This part carries 680 m of tape in a cartridge and includes the flange below the tape. Datum: its underside, z 0, on the reel axis; mm.

- Tape: 12.65 wide, wound from Ø44 to Ø94.2. Room: Ø97.8.
- Upper flange: spigot Ø38.9 × 1.5; seats at z 14.3.
- Drive spindle: face teeth every 6°, Ø30 to Ø39, 30° flanks, pitch plane z −1; 47 N·mm.
- Magnetic plate on the underside: Ø29 × 0.8, bore Ø5, three Ø2.5 holes at radius 9.5 (60°, 180°, 300°), countersunk below to Ø3.4.
- Release plate: rests at z 2.8. Legs 2.6 × 1.2, outer face at radius 17.7 (0°, 120°, 240°), pass through; ribs 1.2 wide and a Ø6 boss, 1.3 deep, lie along the same lines.
- Brake lock: Ø31.4, underside z 6 when engaged; 72 teeth, 0.6 high, 0.3 wide at the tip, radius 13 to 15.5; 71 N·mm.
- Case: rim Ø40 to Ø45 carries it at z 0.

One million a year, 10 to 45 °C.

The wound tape squeezes the hub for years, so it must be stiff and hold its size. I choose PBT-GF30, moulded directly onto the magnetic plate. The plastic fills the plate's countersunk holes as three flush rivets, and the gate sits sunk in its bore.

All teeth and pockets draw along the axis. The winding face comes from one seamless bore, and a light turning cut takes off its draft. The wall is 2.5 mm. The flange reaches 48.3 mm radius, 1.2 mm past the full pack, and falls away by 0.35 mm towards its rounded rim.

Seventeen drive teeth stand in each of three arcs; three teeth give way at each leg. Inside, three 60° arcs carry 12 brake teeth each, between the legs' lines, so that the release plate passes them.

Sleeves 0.8 mm high guide the legs and carry the plate at rest. The leg holes have 0.35 mm of play radially, for swelling of the legs' plate.

The model, in CadQuery:

```python
"""Hub."""

from math import cos, pi, radians, sin, tan
import cadquery as cq

RIB = 1.2
ROOT_R = 0.4
FINE_DRAFT = 0.6
PLAY = 0.2
HUB_R = 22
HUB_WALL = 2.5
HUB_FLOOR = 2
FLANGE_R = 48.3
LOWER_T = 1.4
FLANGE_GAP = 12.9
FLARE, RIM_R = 0.35, 0.3  # both flanges open away from the tape, and end round
HUB_TOP = LOWER_T + FLANGE_GAP
DRIVE_R, DRIVE_TEETH, FLANK, PITCH_PLANE = (15, 19.5), 60, 30, 1  # self-centring face teeth for the LTO drive's spindle
BRAKE_R, BRAKE_TEETH, BRAKE_H, BRAKE_ARC, TOOTH_TIP = (13, 15.5), 72, 0.6, 60, 0.3
PLATE_T = 0.8
PLATE_BORE = 5
GATE_H = 0.5
RIVETS_R, RIVET_D, RIVET_HEAD_D = 9.5, 2.5, 3.4  # moulded through the reel plate, flush for the magnet
LEG_R = 17.7
LEG_W = 2.6
LEG_T = 1.2
LEG_PLAY = 0.35
SLEEVE_H = 0.8
KEEL_W = 1.2
KEEL_H = 1.3
KEEL_R = 3
LOCK_Z = 6
RELEASE_Z = HUB_FLOOR + SLEEVE_H
LEGS = (0, 120, 240)  # angles of the release plate's legs
ARCS = (60, 180, 300)  # angles between them


def around(body, angles):
    """Copies of a body, turned about the hub's axis."""
    shape = body.val()
    return cq.Workplane().newObject([shape.moved(cq.Location((0, 0, 0), (0, 0, 1), a)) for a in angles])


def sector(r0, r1, start, end):
    """A part of a ring, between two angles."""

    def at(r, angle):
        return r * cos(radians(angle)), r * sin(radians(angle))

    middle = (start + end) / 2
    return (
        cq.Workplane("XY")
        .moveTo(*at(r0, start))
        .lineTo(*at(r1, start))
        .threePointArc(at(r1, middle), at(r1, end))
        .lineTo(*at(r0, end))
        .threePointArc(at(r0, middle), at(r0, start))
        .close()
    )


def tooth(sections):
    """A face tooth on z = 0, along +x, through sections of (radius, half the root, height)."""
    wires = [
        cq.Wire.makePolygon(
            [cq.Vector(r, -root, 0), cq.Vector(r, root, 0), cq.Vector(r, TOOTH_TIP / 2, height), cq.Vector(r, -TOOTH_TIP / 2, height)],
            close=True,
        )
        for r, root, height in sections
    ]
    return cq.Workplane(obj=cq.Solid.makeLoft(wires))


def brake_tooth():
    return tooth([(r, pi * r / BRAKE_TEETH - TOOTH_TIP * 0.7, BRAKE_H) for r in BRAKE_R])


def addendum(r):
    """How far a tooth of reel or spindle passes the pitch plane, where tooth and gap are equally wide."""
    return (r * tan(pi / DRIVE_TEETH / 2) - TOOTH_TIP / 2) / tan(radians(FLANK))


def drive_tooth():
    """Its flat flanks carry and centre the reel; the tips stay clear of the roots."""
    heights = [(r, PITCH_PLANE + addendum(r)) for r in DRIVE_R]
    return tooth([(r, TOOTH_TIP / 2 + height * tan(radians(FLANK)), height) for r, height in heights])


def rivets():
    # Three countersunk rivets of the hub's own plastic
    head_h = (RIVET_HEAD_D - RIVET_D) / 2
    rivet = (
        cq.Workplane("XZ")
        .polyline([(0, -PLATE_T), (RIVET_HEAD_D / 2, -PLATE_T), (RIVET_D / 2, head_h - PLATE_T), (RIVET_D / 2, 0), (0, 0)])
        .close()
        .revolve(360, (0, 0, 0), (0, 1, 0))
        .translate((RIVETS_R, 0, 0))
    )
    return around(rivet, ARCS)


# Hub and lower flange in one
pitch, plinth = 360 / BRAKE_TEETH, LOCK_Z - BRAKE_H
bore_r = HUB_R - HUB_WALL
floor_r = bore_r - (HUB_TOP - HUB_FLOOR) * tan(radians(FINE_DRAFT))
part = (
    cq.Workplane("XZ")
    .polyline([
        (0, 0), (FLANGE_R, 0), (FLANGE_R, LOWER_T - FLARE), (HUB_R, LOWER_T),
        (HUB_R, HUB_TOP), (bore_r, HUB_TOP), (floor_r, HUB_FLOOR), (0, HUB_FLOOR),
    ])
    .close()
    .revolve(360, (0, 0, 0), (0, 1, 0))
    .edges(cq.selectors.NearestToPointSelector((0, 0, LOWER_T - FLARE)))
    .fillet(RIM_R)
    .edges(cq.selectors.NearestToPointSelector((0, 0, HUB_FLOOR)))
    .fillet(2 * ROOT_R)
)

# three arcs of brake teeth inside
arc = (
    sector(BRAKE_R[0] - PLAY, BRAKE_R[1] + PLAY, -BRAKE_ARC / 2, BRAKE_ARC / 2)
    .extrude(plinth - HUB_FLOOR, taper=FINE_DRAFT)
    .translate((0, 0, HUB_FLOOR))
)
part = part.union(around(arc, ARCS))
brake_angles = [a - BRAKE_ARC / 2 + (i + 0.5) * pitch for a in ARCS for i in range(round(BRAKE_ARC / pitch))]
part = part.union(around(brake_tooth().translate((0, 0, plinth)), brake_angles))

# three arcs of drive teeth underneath; three teeth give way to each leg
pitch = 360 / DRIVE_TEETH
drive_angles = [a + i * pitch for a in LEGS for i in range(2, DRIVE_TEETH // 3 - 1)]
part = part.union(around(drive_tooth().rotate((0, 0, 0), (1, 0, 0), 180), drive_angles))

# sleeves that guide the release plate's legs and carry it at rest, and grooves for its ribs
sleeve = (
    cq.Workplane("XY")
    .box(LEG_T + 4 * RIB, LEG_W + 2 * PLAY + 2 * RIB, SLEEVE_H, centered=(False, True, False))
    .translate((LEG_R - LEG_T - 2 * RIB, 0, HUB_FLOOR))
)
part = part.union(around(sleeve, LEGS))
groove_h = KEEL_H + PLAY
boss = cq.Workplane("XY", origin=(0, 0, RELEASE_Z - groove_h)).circle(KEEL_R + LEG_PLAY).extrude(groove_h)
groove = (
    cq.Workplane("XY")
    .box(LEG_R - LEG_T / 2, KEEL_W + 2 * LEG_PLAY, groove_h, centered=(False, True, False))
    .translate((0, 0, RELEASE_Z - groove_h))
)
part = part.cut(boss.union(around(groove, LEGS)))
leg_hole = (
    cq.Workplane("XY")
    .box(LEG_T + 2 * LEG_PLAY, LEG_W + 2 * PLAY, 2 * RELEASE_Z)
    .translate((LEG_R - LEG_T / 2, 0, 0))
)
part = part.cut(around(leg_hole, LEGS))

# the gate boss and three rivets, moulded through the reel plate
gate = cq.Workplane("XY", origin=(0, 0, -GATE_H)).circle(PLATE_BORE / 2).extrude(GATE_H)
part = part.union(gate).union(rivets())

result = part
```
